Needed: the removable front of a truck's control box, carrying its screen and buttons. x is from the box's middle, z from its underside, in mm.

1. The box is 704 wide and 390 high, with 25 mm corners. Its front frame is flat and ends at z 49. From there down the box's sides slope back, by 22 at z 27, and then run straight down to the underside.
2. A screen, 1.9 kg, is centred at x 0, z 218. Its body is 250 x 190, its M4 screws are 270 x 208 apart, and its bezel covers 288 x 226.
3. Three push buttons at x -94, -41 and 12, and an emergency stop at x 76, all at z 63, in 22 mm fittings. People hit the stop hard.
4. A light bar stays on the frame, x ±218, z 362 to 382.
5. The frame has M6 threads at x ±297, z 179, behind two handles.
6. 200 a year.

People strike the emergency stop near the lower edge, where a flat sheet would be weakest. So the edge is bent inward there, 28 mm below the buttons. This lip, about 41 mm long, stiffens the edge and also covers the front of the box's cut-back foot.

The lip alone would leave the foot open at both ends, by up to 16 mm, which lets a finger in. So each end has a cheek of the same sheet, up to 14 mm deep, which stays 2 mm clear of the box's side and frame and is welded to the back of the lip before painting. It ends at z 11. The gap below it is 9 mm at most and narrows downward, which is too little for a finger.

Square lower corners on the lip would stick out 5 mm past the box's round ones, where they can cut someone. They are rounded to 18 mm, like the top ones, and so lie within the box's outline.

The rest is one flat sheet of 1.9 mm S235, 690 mm wide, which leaves 7 mm of the box showing on each side. It is laser cut, bent once, welded to its two cheeks and painted.

The top has a notch with sloping ends round the light bar, 4 mm below it. The lamp and its wire can then stay on the frame when the face comes off.

The screen's opening is 252 x 192 mm, 1 mm larger all round than its body, and the bezel hides the edge. Buttons have 22.5 mm holes. Two 6.6 mm holes take the M6 screws of the handles, so two screws free the whole face.

The model, in CadQuery:

```python
"""Box face. The model's z is the brief's x. Its y is the height over the floor, with the box's underside at 1415; its x is the depth, with the front toward -x."""

import math
import cadquery as cq

T2 = 1.9
T3 = 3.04
BOX_HALF, BOX_Z, BOX_Y, BOX_R = 352, (1415, 1805), (-358, -125), 25
FACE_Y, FACE_KNEE = BOX_Y[0] - T3 - T2, 1450
SCREEN_Z = 1633
SCREEN_BEZEL = (288, 226)
SCREEN_BODY = (250, 190)
BUTTON_Z = 1478
BUTTON_X = (-94, -41, 12)
STOP_X = 76
PANEL_HOLE = 22.5
LATCH_X, LATCH_Z, LIGHT_Z, LIGHT_HALF = 297, 1594, 1787, 218

BOX_CHIN = BOX_Y[0] + 22
# A cheek closes each end of the lip, 2 clear of the box's side and frame; its front edge is drawn a little into the sheet, for the weld
CHEEK = [(x, BOX_Z[0] + z) for x, z in ((FACE_Y + 1.5, 47), (FACE_Y + 1.5, 35), (BOX_CHIN - 9, 11), (BOX_CHIN - 2, 11), (BOX_CHIN - 2, 26), (BOX_Y[0] - 1, 47))]

half, top = BOX_HALF - 7, BOX_Z[1] - 7

# the bent sheet: an upright face, and a lip that runs back under it
lip_x, lip_y = BOX_CHIN - 4, BOX_Z[0] + 1
bend = math.atan2(lip_x - FACE_Y, FACE_KNEE - lip_y)
inner_knee = (FACE_Y + T2, FACE_KNEE + T2 * math.tan(bend / 2))
p = (
    cq.Workplane("XY")
    .polyline([
        (FACE_Y, top),
        (FACE_Y, FACE_KNEE),
        (lip_x, lip_y),
        (lip_x + T2 * math.cos(bend), lip_y + T2 * math.sin(bend)),
        inner_knee,
        (FACE_Y + T2, top),
    ])
    .close()
    .extrude(half, both=True)
)
p = p.edges(cq.selectors.NearestToPointSelector((FACE_Y, FACE_KNEE, 0))).fillet(2 * T2 + 2)
p = p.edges(cq.selectors.NearestToPointSelector((*inner_knee, 0))).fillet(T2 + 2)

# the lip's lower corners, which stay inside the box's round ones
p = p.edges().filter(lambda e: abs(e.Center().z) > half - 1 and e.Center().y < BOX_Z[0] + 5).fillet(BOX_R - 7)

# the notch for the light, and the round corners along the top
front = cq.Workplane("ZY", origin=(-400, 0, 0))
p = (
    p.copyWorkplane(front)
    .polyline([
        (-LIGHT_HALF - 36, top),
        (-LIGHT_HALF - 8, LIGHT_Z - 14),
        (LIGHT_HALF + 8, LIGHT_Z - 14),
        (LIGHT_HALF + 36, top),
    ])
    .close()
    .cutBlind(-60)
)
for z, radius in ((half, BOX_R - 7), (LIGHT_HALF + 36, 6), (LIGHT_HALF + 8, 8)):
    p = p.edges("|X").filter(lambda e: abs(abs(e.Center().z) - z) < 0.1).fillet(radius)

# the screen's opening and screws
opening = (
    front.center(0, SCREEN_Z)
    .rect(SCREEN_BODY[0] + 2, SCREEN_BODY[1] + 2)
    .extrude(-60)
    .edges("|X")
    .fillet(3)
)
p = p.cut(opening)
p = (
    p.copyWorkplane(front)
    .center(0, SCREEN_Z)
    .rarray(SCREEN_BEZEL[0] - 18, SCREEN_BEZEL[1] - 18, 2, 2)
    .hole(4.5)
)

# the latches and the buttons
p = p.copyWorkplane(front).pushPoints([(-LATCH_X, LATCH_Z), (LATCH_X, LATCH_Z)]).hole(6.6)
p = p.copyWorkplane(front).pushPoints([(x, BUTTON_Z) for x in (*BUTTON_X, STOP_X)]).hole(PANEL_HOLE)

for z in (-half, half - T2):
    p = p.union(cq.Workplane("XY", origin=(0, 0, z)).polyline(CHEEK).close().extrude(T2))

result = p
```
